- Closes the rear of a control tower above a load deck. Datum: centre line x, floor z, in mm; the outer face is the tower's rear face.
- Side panels, outer faces at x ±360, end 25 ahead of the rear face, at heights from z 360 to 718.
- The deck sheet, z 397 to 400, butts against the rear face. Two frame tubes pass under it, out to x ±265, with tops at z 397.
- A 120 fan with a 115.6 bore and screws 105 apart sits inside at x -125, z 550. Its screws also hold a guard with a filter mat, 124 square with 5.5 gaps, over the opening from outside. About 100 W of heat must leave the tower.
- A lid on top is locked by two M5 screws from behind at x ±300, z 606.
- Fingers must not get in. Dusty hall, up to 40 °C. The shell is lowered over the finished frame.
- 100 a year.

Heat decides the openings. If the fan moves 0.019 m³/s, 100 W warms the air by 100 / (1.2 x 1,005 x 0.019) = 4.4 K, which the controls can stand. The fan has a round opening of 115.6 mm; the guard outside keeps fingers and dust out of it, so the fan must not run without it. Opposite it, 26 slots of 5 x 58 mm let the air through and keep fingers out.

- The panel is 1.5 mm DC01, laser cut, rolled and welded to its neighbours. It carries only the fan and the lid's two screws.
- Both sides roll forward through a 25 mm radius and meet the side panels edge to edge.
- The middle 560 mm of the lower edge stops at z 397, over the frame tubes, so the shell can come down past them. Outside that it runs on to z 360.
- The lid's screws pass through 7 mm holes, which give M5 1 mm each way.
- Its top edge is ground, as hands meet it when the lid is off.

The part in FreeCAD (millimetres):

```python
"""Tower back. y runs rearward from the tower's front, so the outer face lies at y = 412."""

import math

import FreeCAD as App
import Part
from FreeCAD import Vector

HALF = 360
TOWER = 412
DECK = 400
EDGE_R = 40
TOWER_R = 25
SKIN, DECK_T = 1.5, 3
SEAM_REAR = 718
FAN_X = -125
FAN_Z = 550
FAN_PITCH = 105
FAN_BORE = 115.6
CAP_SCREW_X = 300
CAP_SCREW_Z = 606
SIDES = (-1, 1)
CLEAR = {3: 3.4, 4: 4.5, 5: 5.5, 6: 6.6, 8: 9, 10: 11, 12: 13.5}

CUT_Y = TOWER - SKIN - 1
CUT_DEPTH = SKIN + 2


def pair(pitch, x=0, y=0):
    return [(x + s * pitch / 2, y) for s in SIDES]


def rear_wall(rear, radius, low, high):
    """A wall across the body with a rolled corner at each end."""
    cx, cy = HALF - radius, rear - radius

    def corner(side, r):
        d = r * math.sqrt(0.5)
        return Part.Arc(
            Vector(side * (cx + r), cy, low),
            Vector(side * (cx + d), cy + d, low),
            Vector(side * cx, cy + r, low),
        ).toShape()

    inner = radius - SKIN
    profile = Part.Face(Part.Wire([
        corner(-1, radius),
        Part.makeLine(Vector(-cx, rear, low), Vector(cx, rear, low)),
        corner(1, radius),
        Part.makeLine(Vector(HALF, cy, low), Vector(HALF - SKIN, cy, low)),
        corner(1, inner),
        Part.makeLine(Vector(cx, rear - SKIN, low), Vector(-cx, rear - SKIN, low)),
        corner(-1, inner),
        Part.makeLine(Vector(-HALF + SKIN, cy, low), Vector(-HALF, cy, low)),
    ]))
    return profile.extrude(Vector(0, 0, high - low))


def hole(x, z, diameter):
    return Part.makeCylinder(diameter / 2, CUT_DEPTH, Vector(x, CUT_Y, z), Vector(0, 1, 0))


def slot(x, z, length, width):
    """An upright slot, length measured overall."""
    r = width / 2
    h = length / 2 - r
    a = Vector(x - r, CUT_Y, z - h)
    b = Vector(x - r, CUT_Y, z + h)
    c = Vector(x + r, CUT_Y, z + h)
    d = Vector(x + r, CUT_Y, z - h)
    wire = Part.Wire([
        Part.makeLine(a, b),
        Part.Arc(b, Vector(x, CUT_Y, z + h + r), c).toShape(),
        Part.makeLine(c, d),
        Part.Arc(d, Vector(x, CUT_Y, z - h - r), a).toShape(),
    ])
    return Part.Face(wire).extrude(Vector(0, CUT_DEPTH, 0))


CAP_SCREWS = pair(2 * CAP_SCREW_X, 0, CAP_SCREW_Z)

wall = rear_wall(TOWER, TOWER_R, DECK - EDGE_R, SEAM_REAR)

open_x = HALF - 2 * EDGE_R
open_z = DECK - DECK_T
opening = Part.makeBox(2 * open_x, CUT_DEPTH, 2 * open_z, Vector(-open_x, CUT_Y, -open_z))
opening = opening.makeFillet(
    5, [e for e in opening.Edges if abs(e.BoundBox.YLength - CUT_DEPTH) < 0.01]
)

cuts = [opening, hole(FAN_X, FAN_Z, FAN_BORE)]
for s in SIDES:
    for x, z in pair(FAN_PITCH, FAN_X, FAN_Z + s * FAN_PITCH / 2):
        cuts.append(hole(x, z, CLEAR[5]))
    for i in range(13):
        cuts.append(slot(-FAN_X + 10 * (i - 6), FAN_Z + s * 66 / 2, 58, 5))
for x, z in CAP_SCREWS:
    cuts.append(hole(x, z, 7))

result = wall.cut(cuts)
Part.show(result)
```
